- Crosses the infeed conveyor of a pallet stacker and carries its belt beds and left side guide.
- Datum: the conveyor's middle plane, right positive; heights from the tops of the two longitudinal beams.
- Those beams are 40 mm wide, centred at -600 and +600 mm. The bearer is welded on them.
- Bed feet rest at 80 mm height, with M6 screws at -660, -416, -240, 4, 268 and 512 mm.
- The guide's bracket rests at the same height, with M6 screws at -761 and -713 mm.
- Sheet stools screw to the front face with M6 at -368, -288, 52 and 132 mm, 53 mm up.
- On one of the two, a 40 mm square post is welded to the front face at -780 mm.
- Load: 0.5 kN, taken at the middle.
- Painted-steel surroundings, paper dust; 20 a year.

The beds lie 80 mm above the longitudinal beams, so a tube 80 mm high fills that space without packing. I choose 40 x 80 x 3 mm S235, set on edge, sawn square and painted after welding.

Over the 1200 mm span, 0.5 kN in the middle gives 150 N m. The section modulus is about 13 cm³, so the stress is about 12 MPa and the sag about 0.16 mm. The belts stay level.

The tube runs from -830 to +620 mm. On the right it ends flush with the longitudinal beam. On the left it reaches past, to put metal under the guide bracket and behind the welded post.

All screws go into M6 blind rivet nuts, eight on top and four in front, because a 3 mm wall holds too little thread. Their seats are countersunk so that feet and stools lie flat.

The part in CadQuery (millimetres):

```python
"""Guide bearer.

x runs from the tube's left end, 830 left of the conveyor's middle plane, and z from the tube's axis, 40 above the longitudinal beams.
"""

import cadquery as cq

BASE_TUBE = (80, 80, 3)
BEARER_TUBE = (40, 80, 3)
STRINGER_TUBE = (40, 80, 2)
RIVET_NUT = {4: (6, 6.9, 10.5, 4.5, 4.7), 5: (7, 7.9, 12.5, 5.5, 5.6), 6: (9, 9.9, 14.5, 6.5, 7.2), 8: (11, 12, 17, 8, 9)}  # hole, head, length, thread, neck
POST = BASE_TUBE[0]
LOW_Z = 326
LOW_TOP = LOW_Z + POST / 2
LANES_X, STRIPS_X = (-538, -118, 390), (-328, 92)
SHOE = (104, 60, 6)
STRINGER_BOTTOM = LOW_TOP + SHOE[2]
STRINGER_TOP = STRINGER_BOTTOM + STRINGER_TUBE[1]
GUIDE_BEARER_X = (-830, 620)
BEARER_TOP = STRINGER_TOP + BEARER_TUBE[1]
BEARER_Z = BEARER_TOP - BEARER_TUBE[1] / 2
BED_W = 206
BED_SCREW = BED_W / 2 + 19
STOOL_SCREWS = (-40, 40)
STOOL_SCREW_Z = 505
GUIDE_T = 3
LEFT_GUIDE = (-610, -1390)
BRACKET_SCREWS = (100, 148)
BRACKET_SCREWS_X = [LEFT_GUIDE[0] - GUIDE_T - x for x in BRACKET_SCREWS]


def nut_seats(body, face, points, d, wall):
    """Holes for blind rivet nuts of thread d, countersunk so that their heads lie flush."""
    hole, head = RIVET_NUT[d][:2]
    return body.copyWorkplane(face).pushPoints(points).cskHole(hole, head, 90, depth=wall)


def tube(section, length):
    """A hollow section from the origin along x; its width is level."""
    w, h, wall = section
    bore = cq.Workplane("YZ").rect(w - 2 * wall, h - 2 * wall).extrude(length).edges("|X").fillet(wall)
    return cq.Workplane("YZ").rect(w, h).extrude(length).edges("|X").fillet(2 * wall).cut(bore)


xs = GUIDE_BEARER_X
w, h, wall = BEARER_TUBE
top = cq.Workplane("XY", origin=(0, 0, h / 2))
front = cq.Workplane("XZ", origin=(0, -w / 2, 0))

part = tube(BEARER_TUBE, xs[1] - xs[0])
part = nut_seats(part, top, [(x - xs[0], 0) for x in [lane + s * BED_SCREW for lane in LANES_X for s in (-1, 1)] + BRACKET_SCREWS_X], 6, wall)
part = nut_seats(part, front, [(x + dx - xs[0], STOOL_SCREW_Z - BEARER_Z) for x in STRIPS_X for dx in STOOL_SCREWS], 6, wall)

result = part
```
